The left wall of a furnace's outer shell also carries the door's hinges. Datum: its lower front outer corner; x inward, y back, z up.

- Shell: 620 mm deep, 655 mm high. The front panel's edge lies at x 30, the top cover's at x 29.
- Hot casing: its wall stands at x 37. Cooling air rises between.
- Deck: three M5 screws from below, x 18, y 120, 350 and 580.
- Back cover: three M4 screws from behind, x 17, z 57.5, 327.5 and 597.5.
- Upper hinge: three M5 screws from above, x 13, y 20, 45 and 70, into a tapped bar close under the top.
- Lower hinge: an arm, x 3 to 23 and z 1.5 to 6.5, comes out through the front.
- Opened fully, the door's 600 mm buffer strip meets the front outer corner. A 20 N shove at the handle gives 20 × 582 / 22.5 = 520 N there.
- Outside at most 70 °C.
- 300 a year.

One folded tray gives the wall and its four rims. It is laser-cut from 1.5 mm DC01, folded, and welded at the corners; 300 a year would not repay a press tool.

The rims are 28 mm wide. They come within 2 mm of the front panel and 1 mm of the top cover, yet end 9 mm short of the hot casing. Behind the skin itself, 35.5 mm stays open for the cooling air.

The screws from below and behind arrive where no spanner reaches, so those rims have 6.4 and 5.4 mm holes for M5 and M4 clinch nuts. The upper hinge's screws only pass through, in 5.5 mm holes, to the bar beneath.

At the bottom the front rim is cut away up to 7.5 mm, to let the lower hinge's arm out. The arm's top lies at 6.5 mm, which leaves 1 mm. A cut that ended at 6.5 mm too would leave no clearance, and a slightly thick bar or a fold a little off would jam.

The open door lands on the front fold, which stiffens the sheet. Spread along 600 mm, 520 N is 0.9 N per millimetre.

The part in build123d (millimetres):

```python
"""Left side."""

from build123d import *

SIDES = (-1, 1)
ABOVE = (Align.CENTER, Align.CENTER, Align.MIN)
BELOW = (Align.CENTER, Align.CENTER, Align.MAX)
LEFT = (-1, 0, 0)
BACK = (0, 1, 0)
THIN = 1.5
THICK = 2
RELIEF, SEAM = 0.5, 0.2
CLEAR = {3: 3.4, 4: 4.5, 5: 5.5, 6: 6.6, 8: 9}
CLINCH_HOLE = {3: 4.2, 4: 5.4, 5: 6.4}
WIDTH, DEPTH = 650, 620
HALF = WIDTH / 2
SHELL_H = 655
FRAME = 28
SEAT_Y = 350
SEAT_PITCH = 230
SEAT_BOLT_X = 307
SHELL_BACK_PITCH = (616, 270)
SHELL_BOLTS = [(s * SEAT_BOLT_X, SEAT_Y + k * SEAT_PITCH) for s in SIDES for k in (-1, 0, 1)]
PIVOT_X = -312
HINGE_T = 5
LUG_PLAY = 1
HINGE_SCREW_YS = (20, 45, 70)


def at(point, z_dir, x_dir=None):
    return Plane(point, x_dir=x_dir, z_dir=z_dir).location


def grid(x_pitch, y_pitch, columns=2, rows=2):
    return [((i - (columns - 1) / 2) * x_pitch, (j - (rows - 1) / 2) * y_pitch) for i in range(columns) for j in range(rows)]


def folded(plane, points, length, t):
    """Sheet whose middle follows points, reaching half its length to each side of plane."""
    with BuildPart() as sheet:
        with BuildSketch(plane):
            with BuildLine():
                FilletPolyline(*points, radius=1.5 * t)
            trace(line_width=t)
        extrude(amount=length / 2, both=True)
    return sheet.part


def channel(plane, width, depth, length, t, lip=0):
    """A U by its outer sizes, standing on its web, with lips turned inward if asked."""
    x = (width - t) / 2
    wall = [(x, t / 2), (x, depth - t / 2), (width / 2 - lip, depth - t / 2)] if lip else [(x, t / 2), (x, depth)]
    return folded(plane, [(-u, v) for u, v in reversed(wall)] + wall, length, t)


def pan(width, height, depth, t, lip=0):
    """A tray by its outer sizes, with relieved corners that its side walls close."""
    corner = 2 * t + RELIEF
    with BuildPart() as tray:
        add(channel(Plane.YZ, height, depth, width - 2 * corner, t))
        add(channel(Plane.XZ, width, depth, height - 2 * corner, t, lip))
        with Locations(*[(s * (width - t) / 2, 0, corner) for s in SIDES]):
            Box(t, height, depth - corner * (2 if lip else 1), align=ABOVE)
        with Locations(*[(0, s * (height - t) / 2, corner) for s in SIDES]):
            Box(width - 2 * (t + SEAM), t, depth - corner, align=ABOVE)
    return tray.part


def holes(place, points, d, reach=THICK):
    """Holes in the piece being built, at points of a plane and reach deep to both sides of it."""
    with Locations(*[place * Pos(*point) for point in points]):
        Cylinder(d / 2, 2 * reach, mode=Mode.SUBTRACT)


def shell_side(s):
    with BuildPart() as side:
        with Locations(at((0, DEPTH / 2, SHELL_H / 2), (-s, 0, 0), BACK)):
            add(pan(DEPTH, SHELL_H, FRAME, THIN))
        holes(Pos(-s * HALF, 0), [p for p in SHELL_BOLTS if s * p[0] > 0], CLINCH_HOLE[5])
        rear = at((s * (SHELL_BACK_PITCH[0] / 2 - HALF), DEPTH, SHELL_H / 2), BACK, LEFT)
        holes(rear, grid(*SHELL_BACK_PITCH, 1, 3), CLINCH_HOLE[4])
    return side.part


with BuildPart() as side:
    add(shell_side(-1))
    holes(Pos(HALF + PIVOT_X, 0, SHELL_H), [(0, y) for y in HINGE_SCREW_YS], CLEAR[5])
    with Locations((FRAME / 2, 0, THIN + HINGE_T + LUG_PLAY)):  # way for the hinge lug, with play above it
        Box(FRAME, 2 * (2 * THIN + RELIEF), FRAME, align=BELOW, mode=Mode.SUBTRACT)

result = side.part
```
